- Needed: a soft layer between a brass block and the porcelain cup clamped on it, so that no high spot loads the porcelain.
- Common axis: the block's round collar, 105 mm across and 1.5 mm high, which can centre the part.
- Below: a flat brass face 160 mm square, with four 16 mm holes on a 100 mm square opening into it.
- Above: the cup's ground ring face, from 114 to 156 mm across, crossed by four 10 mm oil notches.
- Load: 23 kN, steady for years. Nothing moves.
- It lies in hot transformer oil and has nothing to seal, since there is oil on both sides.
- 2,000 a year.

With oil on both sides, the part only has to spread force. Rubber would add creep to the clamp for no benefit. Pressboard gives enough to even out a ground porcelain face and is at home in transformer oil.

It is a plain ring, die-cut from 2 mm sheet. The 106 mm bore drops over the 105 mm collar and centres itself. The outside is 159 mm, so it covers the whole porcelain face and stays within the block's width. At 2 mm it stands higher than the 1.5 mm collar.

Less notches and screw holes, the face carries 23 kN on about 7,300 mm², which is about 3 MPa.

CAD program (OpenSCAD, mm):

```openscad
// Lower cushion.

$fn = 256;

lower_cushion_outside = 159;
lower_cushion_bore = 106;
lower_cushion_thickness = 2;

eps = 0.01;

module flat_ring(outside, bore, thickness) {
    difference() {
        cylinder(d = outside, h = thickness);
        translate([0, 0, -eps])
            cylinder(d = bore, h = thickness + 2 * eps);
    }
}

flat_ring(lower_cushion_outside, lower_cushion_bore, lower_cushion_thickness);
```
